Design a 10 L chemical tank to hang between a drone's four legs; 3,000 a year. Datum: floor level at the drone's centre, y toward the tail.

- The leg axes start at (±249, ±65, 20) and lean inward 20 degrees. At 244 mm up each leg a block 19 x 24 mm reaches 21 mm in from the leg's axis, with an M4 screw through it.
- A battery plate, 172 x 228 mm with a 64 mm tab to y = 158, lies on top at z = 252, held by M4 screws at y = -108 and 150.
- The filler cap's top is at (0, -229, 306), leaning 6 degrees forward. Its neck thread is 72 mm at the root, 4 mm pitch.
- The drain neck points down and ends near (0, -60, 95). Its thread is 38 mm at the root and 40 mm over the crests, 3 mm pitch.
- The drone's belly is at z = 377. Stay within y = ±290.

In flight the liquid pulls up to 240 N and the battery 96 N.

HDPE resists crop chemicals. The tank is a closed hollow with deep recesses, so I mould it rotationally with a 3 mm wall. The melt also flows over the six blind M4 inserts, so no screw pierces the wall.

The battery sinks 23 mm into the top, and the recess's rim keeps it from sliding off. The shoulders run parallel to the legs. A flared channel at each leg takes the hanger's block, so the tank finds its place before the screws go in. With the tank's own weight each hanger carries about 90 N.

The belly falls to a sump at z = 112, where the drain neck is, so the tank can empty. A beak carries the filler out in front of the battery.

Both necks lean the same 6 degrees, along the direction in which the mould opens. They are moulded plain and closed. Their threads are then milled, and openings of 60 and 28 mm cut. I estimate 10.5 L to the brim, to be checked on the first tank.

The part in build123d (millimetres):

```python
"""Tank."""

import functools
import math
from build123d import *

DRAFT = 1
SLOPE = math.tan(math.radians(DRAFT))
UP = (Align.CENTER, Align.CENTER, Align.MIN)
DOWN = (Align.CENTER, Align.CENTER, Align.MAX)
TRACK, LEG_Y, LEAN = 498, 65, 20
FOAM_D = 40
SKID_Z = FOAM_D / 2
SIN, COS = math.sin(math.radians(LEAN)), math.cos(math.radians(LEAN))
HANGER_AT = 244
BLOCK_X = 21
TANK_WALL, TANK_R, TANK_TOP, TANK_FRONT, TANK_SIDE, TANK_BACK = 3, 11, 277, -152, 155, 176
WAIST_Z, SIDE_LEAN, SHOULDER_GAP = 196, 0.02, 14.5  # the tank's shoulders are parallel to the legs, so far from their axes
SHOULDER_X = TRACK / 2 - SHOULDER_GAP / COS  # where they would meet the skids' height
HULL = [
    ((0, TANK_FRONT, 0), (0, -1, 0)),
    ((0, TANK_FRONT, 179), (0, -75, -66)),
    ((109, TANK_FRONT, 271), (66, -74, -13)),
    ((SHOULDER_X, 0, SKID_Z), (COS, 0, SIN)),
    ((TANK_SIDE, 0, WAIST_Z), (1, 0, SIDE_LEAN)),
    ((TANK_SIDE, 0, WAIST_Z + 4), (66, 0, -75)),
    ((0, 0, 124), (6, -2, -100)),
    ((0, TANK_BACK, 0), (0, 1, 0)),
    ((0, TANK_BACK, 172), (0, 60, -80)),
    ((TANK_SIDE, 92, 220), (76, 62, 0)),
    ((0, 104, TANK_TOP), (0, 33, 94)),
]
SUMP_Z, KEEL_R, BELLY_BLEND = 112, 8, 4  # keel and flank pads run into the hull in blends
KEEL = [((0, 0, 200), (0, 0, 1)), ((0, TANK_FRONT, 0), (0, -1, 0)), ((62, 0, 170), (100, 0, -12)), ((0, -148, 148), (0, -60, -100)),
        ((0, 0, SUMP_Z), (0, 0, -1)), ((0, -30, SUMP_Z), (0, 20, -100)), ((0, 90, 170), (0, 100, -20))]
CREST_TOP, CREST_X, CREST_R = 288, (47, 62), (14, 8)  # behind the filler: top and foot of its ramps, and their blends
RECESS_Z, RECESS_DRAFT, RIM_R, FLOOR_R = 252, 10, 9, 3
RECESS_PLAN = [(60, -119, 24), (72, -123, 16), (95, -123, 15), (95, -97, 16), (90, -85, 24), (90, -44, 24), (103, -22, 12),
               (103, 22, 12), (90, 44, 24), (90, 117, 16)]
CHANNEL_DRAFT, CHANNEL_R = 35, 6
TAB_CHANNEL, HANGER_CHANNEL = 88, 28  # their floors' widths: through the rear rim, and down the shoulders at each leg
SPOUT_Y, SPOUT_R, SPOUT_TOP, SPOUT_CHIN, SPOUT_SLOPE = -225, 47, 272, 256, 38
SPOUT_LEAN, SPOUT_EDGE, SPOUT_BLEND = 3.5, 8.5, 8
CAP_TOP = (0, -229, 306)
CAP_TILT = 6
CAP_WALL = 3
NECK_D, NECK_LENGTH, NECK_LEAD_IN, FILLER_D = 72, 15, 1.5, 60
CAP_SEAL_GAP = 2.1
NECK_PITCH = 4
NECK_DEPTH = 1.2
NECK_RIDGE = 1.7
NECK_TURNS, NECK_GROOVE_FROM = 5, -3  # both necks are moulded plain with the tank, and their threads milled
DRAIN_Y, DRAIN_D, DRAIN_NECK, DRAIN_HOLE = -62, 38, 17, 28
DRAIN_PITCH = 3
DRAIN_DEPTH = 1
DRAIN_RIDGE = 1.2
TANK_NUT_FLATS = 8
TANK_NUT_LENGTH = 11
TANK_NUT_GROOVE = (4, 6, 6.4)
FRONT_HOLE, SIDE_HOLE_Z = (60, 262), 207  # blind holes in the front and the sides, for the tapping screws of the buyer's lamp and hose clips
BLIND_D, BLIND_DEPTH = 4, 7
MELT_FILLET = 1.2  # what the melt leaves inside, round the foot of each insert and pin
FLANK_PAD_AT, FLANK_PAD_R, FLANK_PAD_DRAFT, FLANK_PAD_EDGE = (113.5, -50, 149), 15, 10, 6  # a round pad under each flank
TRAY_SCREWS = (-108, 150)
STRAP_X = (70, 79)
STRAP_Y = (-46, 15, 76)
STRAP_WAY = (17, 160, 4)  # width, length and depth of the grooves in which the straps pass under the plate


def mirrored(half):
    """A whole plan, anticlockwise, from its right half: (x, y, radius, lean of the wall that follows)."""
    left = [(-x, y, r, half[k - 1][3]) for k, (x, y, r, _) in enumerate(half) if x][::-1]
    if half[0][0]:
        left[-1] = (*left[-1][:3], half[0][3])
    return half + left


def plan_face(half, z=0, inset=0, leaning=False):
    """The plan at height z with its walls moved in by inset, and by their lean if leaning."""
    corners = mirrored(half)
    walls = []
    for (x0, y0, _, lean), (x1, y1, _, _) in zip(corners, corners[1:] + corners[:1]):
        normal = Vector(y1 - y0, x0 - x1).normalized()
        walls.append((normal, normal.dot(Vector(x0, y0)) - inset - leaning * z * math.tan(math.radians(lean))))
    points, radii = [], []
    for (a, p), (b, q), corner in zip(walls[-1:] + walls, walls, corners):
        turn = a.X * b.Y - a.Y * b.X
        points.append(((p * b.Y - q * a.Y) / turn, (q * a.X - p * b.X) / turn, z))
        radii.append(max(corner[2] - inset * math.copysign(1, turn), 3))
    face = Face(Wire.make_polygon(points))
    for point, radius in zip(points, radii):
        face = face.fillet_2d(radius, [face.vertices().sort_by_distance(point)[0]])
    return face


def facet_planes(facets, inset):
    """The planes of both halves' facets, moved in by inset."""
    return [Plane((side * x, y, z), z_dir=(side * a, b, c)).offset(-inset) for (x, y, z), (a, b, c) in facets for side in ((1, -1) if a else (1,))]


def keel(inset):
    with BuildPart() as part:
        Box(900, 900, 900)
        for plane in facet_planes(KEEL, inset):
            split(bisect_by=plane, keep=Keep.BOTTOM)
        fillet(part.edges(), KEEL_R - inset)
    return part.solid()


def hull(inset):
    """The tank's faceted trunk under its crested top, with all edges rounded."""
    (x0, x1), crest, top = CREST_X, CREST_TOP - inset, TANK_TOP - inset
    less = inset * math.tan(math.atan2(CREST_TOP - TANK_TOP, x1 - x0) / 2)
    half = [(300, 0), (300, top), (x1 - less, top), (x0 - less, crest)]
    with BuildPart() as part:
        with BuildSketch(Plane.XZ) as front:
            Polygon(*half, *[(-x, z) for x, z in half[::-1]], align=None)
            fillet(front.vertices().group_by(Axis.Y)[-1], CREST_R[0] - inset)
            fillet([v for v in front.vertices() if abs(abs(v.X) - x1 + less) < 0.01], CREST_R[1] + inset)
        extrude(amount=300, both=True)
        for plane in facet_planes(HULL, inset):
            split(bisect_by=plane, keep=Keep.BOTTOM)
        fillet(sharp_edges(part.part), TANK_R - inset)
    return part.solid()


def spout(inset):
    """The filler's beak, as far as the front wall."""
    slope, root = math.radians(SPOUT_SLOPE), TANK_FRONT + 15
    r = SPOUT_R - inset
    with BuildPart() as part:
        with BuildSketch(Plane((0, SPOUT_Y, SPOUT_TOP)).rotated((SPOUT_LEAN, 0, 0))):
            Circle(r)
            Rectangle(2 * r, root + 20 - SPOUT_Y, align=(Align.CENTER, Align.MIN))
        extrude(amount=150, both=True)
        split(bisect_by=Plane.XY.offset(SPOUT_TOP - inset), keep=Keep.BOTTOM)
        split(bisect_by=Plane((0, SPOUT_Y - SPOUT_R, SPOUT_CHIN), z_dir=(0, math.sin(slope), math.cos(slope))).offset(inset))
        split(bisect_by=Plane.XZ.offset(-root))
        fillet([edge for edge in sharp_edges(part.part) if edge.center().Y < root - 1], SPOUT_EDGE - inset)
        split(bisect_by=Plane.XZ.offset(-TANK_FRONT - inset))
    return part.solid()


def recess(inset):
    """The battery's seat, grown by inset."""
    floor = plan_face([(*corner, 0) for corner in RECESS_PLAN], RECESS_Z - inset, -inset * math.tan(math.radians(45 - RECESS_DRAFT / 2)))
    with BuildPart() as part:
        extrude(floor, amount=42, dir=(0, 0, 1), taper=-RECESS_DRAFT)
        fillet(part.faces().sort_by(Axis.Z)[0].edges(), FLOOR_R + inset)
    return part.solid()


def channel(width, length, depth, inset):
    """A channel along Y with flared sides and its floor at z = 0, grown by inset."""
    with BuildPart() as part:
        with BuildSketch(Plane.XY.offset(-inset)):
            Rectangle(width + 2 * inset * math.tan(math.radians(45 - CHANNEL_DRAFT / 2)), length)
        extrude(amount=depth, taper=-CHANNEL_DRAFT)
        fillet(part.faces().sort_by(Axis.Z)[0].edges().filter_by(Axis.Y), CHANNEL_R + inset)
    return part.solid()


def hollow_in_top(width, length, y, floor, corner, lean, inset):
    """A drafted recess in the tank's top, grown by inset."""
    with BuildPart() as part:
        with BuildSketch(Plane.XY.offset(floor - inset)):
            with Locations((0, y)):
                grown = inset * math.tan(math.radians(45 - lean / 2))
                RectangleRounded(width + 2 * grown, length + 2 * grown, corner + grown)
        extrude(amount=45, taper=-lean)
        fillet(part.faces().sort_by(Axis.Z)[0].edges(), 3 + inset)
    return part.solid()


def sharp_edges(solid):
    """The edges at which two faces meet at an angle."""
    normals = {}
    for face in solid.faces():
        for edge in face.edges():
            normals.setdefault(edge, []).append(face.normal_at(edge.position_at(0.5)))
    return [edge for edge, pair in normals.items() if len(pair) == 2 and pair[0].dot(pair[1]) < 0.999]


def helical(base, tip, land, flank, pitch, start, turns, radius=0):
    """A right-handed ridge or groove about Z, turn by turn: from the radius base to its land at the radius tip, rising from start on +X."""
    foot = base + math.copysign(0.2, base - tip)
    half = land / 2 + math.tan(math.radians(flank)) * abs(foot - tip)
    section = Face(Wire.make_polygon([(foot, 0, -half), (tip, 0, -land / 2), (tip, 0, land / 2), (foot, 0, half)]))
    if radius:
        section = section.fillet_2d(radius, [v for v in section.vertices() if abs(v.X - tip) < 0.01])
    turn = Solid.sweep(section, Edge.make_helix(pitch, pitch, base), is_frenet=True)
    return [Pos(0, 0, start + k * pitch) * turn for k in range(turns)]


def neck_groove(d, pitch, depth, ridge):
    """The square groove of a neck's thread, whose root has that diameter."""
    return helical(d / 2 + depth, d / 2, pitch - ridge, 0, pitch, NECK_GROOVE_FROM, NECK_TURNS)


CAP_PLACE = Pos(CAP_TOP) * Rot(CAP_TILT, 0, 0)
DRAIN_PLACE = Pos(0, DRAIN_Y, SUMP_Z) * Rot(CAP_TILT, 0, 0) * Pos(0, 0, -DRAIN_NECK)  # both necks lie along the mould's draw
NECK_TOP = -CAP_WALL - CAP_SEAL_GAP  # under the cap's top
STUB_PLACE = CAP_PLACE * Pos(0, 0, NECK_TOP - NECK_LENGTH)
NECK, DRAIN = (NECK_D, NECK_PITCH, NECK_DEPTH, NECK_RIDGE), (DRAIN_D, DRAIN_PITCH, DRAIN_DEPTH, DRAIN_RIDGE)


def neck(d, length, inset, taper=0):
    """A neck from its end at z = 0. Outside, a chamfer leads the thread in, whose crests may taper like the cap's bore; inside, the melt rounds the corner."""
    r = d / 2 - inset
    with BuildPart() as part:
        if inset:
            Cylinder(r, length, align=UP)
            fillet(part.edges().sort_by(Axis.Z)[0], inset - 0.4)
        else:
            end = r - taper * (NECK_LENGTH - NECK_LEAD_IN)
            add(revolved([(0, 0), (end - NECK_LEAD_IN, 0), (end, NECK_LEAD_IN), (r, NECK_LENGTH), (r, length), (0, length)]))
    return part.part


def flank_pad(inset):
    """From its sole at z = 0 up into the tank."""
    with BuildPart() as part:
        with BuildSketch(Plane.XY.offset(inset)):
            Circle(FLANK_PAD_R - inset * math.tan(math.radians(45 - FLANK_PAD_DRAFT / 2)))
        extrude(amount=40, taper=-FLANK_PAD_DRAFT)
        fillet(part.edges().sort_by(Axis.Z)[0], FLANK_PAD_EDGE - inset)
    return part.part


@functools.cache
def tank_body(inset=0):
    """The tank's outside, or with an inset the room in it."""
    with BuildPart() as part:
        add(hull(inset))
        add(recess(inset), mode=Mode.SUBTRACT)
        fillet(sharp_edges(part.part), RIM_R - inset)
        add(Pos(0, TANK_BACK + 9, RECESS_Z) * channel(TAB_CHANNEL, 150, 40, inset), mode=Mode.SUBTRACT)
        add([place * Rot(0, 0, 90) * channel(HANGER_CHANNEL, 140, 15, inset) for place in HANGER_NUTS], mode=Mode.SUBTRACT)
        fillet(sharp_edges(part.part), CHANNEL_R - inset)
        add([keel(inset), spout(inset)])
        fillet([edge for edge in sharp_edges(part.part) if abs(edge.center().Y - TANK_FRONT - inset) < 0.01 and abs(edge.center().X) < SPOUT_R + 1],
               SPOUT_BLEND + inset)
        width, length, depth = STRAP_WAY
        with Locations(*[(side * sum(STRAP_X) / 2, 0) for side in (1, -1)]):
            add(hollow_in_top(width, length, STRAP_Y[1], RECESS_Z - depth, 6, RECESS_DRAFT, inset), mode=Mode.SUBTRACT)
        add(STUB_PLACE * Pos(0, 0, NECK_LENGTH - inset) * Rot(180, 0, 0) * neck(NECK_D + 2 * NECK_DEPTH, NECK_LENGTH + 30, inset, SLOPE))
        add(DRAIN_PLACE * Pos(0, 0, inset) * neck(DRAIN_D + 2 * DRAIN_DEPTH, DRAIN_NECK + 4, inset))
        if inset:
            fillet(part.edges().filter_by(GeomType.ELLIPSE).filter_by(lambda edge: edge.is_closed), inset)
        x, y, z = FLANK_PAD_AT
        with Locations(Pos(x, y, z), Pos(-x, y, z) * Rot(0, 0, 180)):
            add(flank_pad(inset))
        fillet([edge for edge in sharp_edges(part.part) if abs(edge.center().X) > SPOUT_R - 2 and edge.center().Z < WAIST_Z], BELLY_BLEND + inset)
    return part.solid()


def revolved(points, axis=Axis.Z):
    """A profile of (radius, height) turned about Z, or of (length, radius) about X."""
    with BuildPart() as part:
        with BuildSketch(Plane.XZ if axis == Axis.Z else Plane.XY):
            Polygon(*points, align=None)
        revolve(axis=axis)
    return part.part


def pin(d, start, way, length):
    return Solid.make_cylinder(d / 2, length, Plane(start, z_dir=way))


LEGS = [Pos(side * TRACK / 2, y, SKID_Z) * Rot(0, 0, 90 - 90 * side) * Rot(0, -LEAN, 0) for side in (1, -1) for y in (-LEG_Y, LEG_Y)]
HANGER_NUTS = [leg * Pos(-BLOCK_X, 0, HANGER_AT) * Rot(0, 90, 0) for leg in LEGS]
TRAY_NUTS = [Pos(0, y, RECESS_Z) for y in TRAY_SCREWS]
TANK_NUTS = HANGER_NUTS + TRAY_NUTS
BLIND_HOLES = [
    *[Pos(side * FRONT_HOLE[0], TANK_FRONT, FRONT_HOLE[1]) * Rot(90, 0, 0) for side in (1, -1)],
    *[Rot(0, 0, turn) * Pos(TANK_SIDE - SIDE_LEAN * (SIDE_HOLE_Z - WAIST_Z), y, SIDE_HOLE_Z) * Rot(0, 90 - math.degrees(SIDE_LEAN), 0)
      for turn in (0, 180) for y in (-LEG_Y, LEG_Y)],
]


def insert_body(proud=0):
    """A tank insert's outside: the hexagon takes the screw's torque, the groove its pull."""
    start, end, d = TANK_NUT_GROOVE
    with BuildPart() as part:
        with BuildSketch(Plane.XY.offset(proud)):
            RegularPolygon(TANK_NUT_FLATS / 2, 6, major_radius=False)
        extrude(amount=-TANK_NUT_LENGTH - proud)
        add(revolved([(d / 2, -start), (TANK_NUT_FLATS, -start), (TANK_NUT_FLATS, -end), (d / 2, -end)]), mode=Mode.SUBTRACT)
    return part.part


@functools.cache
def tank_skin():
    """All that the mould encloses: the body, less the inserts and pins that stand in it."""
    with BuildPart() as part:
        add(tank_body())
        with Locations(*TANK_NUTS):
            add(insert_body(proud=1), mode=Mode.SUBTRACT)
        with Locations(*BLIND_HOLES):
            Cylinder(BLIND_D / 2, 2 * BLIND_DEPTH, mode=Mode.SUBTRACT)
    return part.part


@functools.cache
def tank_room():
    """The wall runs unbroken over each insert and pin."""
    flat, depth = TANK_NUT_FLATS / 2 + TANK_WALL, TANK_NUT_LENGTH + TANK_WALL
    with BuildPart() as boss:
        Cylinder(flat + 0.8, depth, align=DOWN)
        fillet(boss.edges().sort_by(Axis.Z)[0], TANK_WALL + 1)
        with BuildSketch():
            RegularPolygon(flat, 6, major_radius=False)
        extrude(amount=-depth, mode=Mode.INTERSECT)
        with BuildSketch(Plane.XY.offset(1 - TANK_WALL)):
            RegularPolygon(flat + MELT_FILLET + 1, 6, major_radius=False)
        extrude(amount=-MELT_FILLET - 1.3, taper=45)
    with BuildPart() as pimple:
        Cylinder(BLIND_D / 2 + TANK_WALL, BLIND_DEPTH + TANK_WALL, align=DOWN)
        fillet(pimple.edges().sort_by(Axis.Z)[0], TANK_WALL)
    with BuildPart() as part:
        add(tank_body(TANK_WALL))
        add([place * pimple.part for place in BLIND_HOLES], mode=Mode.SUBTRACT)
        fillet([edge for edge in sharp_edges(part.part) if any((edge @ 0.5 - place.position).length < 9 for place in BLIND_HOLES)], 1.5 * MELT_FILLET)
        add([place * boss.part for place in TANK_NUTS], mode=Mode.SUBTRACT)
    return part.part


FILLER_MOUTH = STUB_PLACE * Pos(0, 0, NECK_LENGTH)

with BuildPart() as part:
    add(tank_skin())
    add([place * turn for place, thread in ((STUB_PLACE, NECK), (DRAIN_PLACE, DRAIN)) for turn in neck_groove(*thread)], mode=Mode.SUBTRACT)
    openings = [place * pin(d, (0, 0, -TANK_WALL - 1), (0, 0, 1), 2 * TANK_WALL + 2) for place, d in ((FILLER_MOUTH, FILLER_D), (DRAIN_PLACE, DRAIN_HOLE))]
    add([tank_room(), *openings], mode=Mode.SUBTRACT)

result = part.part
```
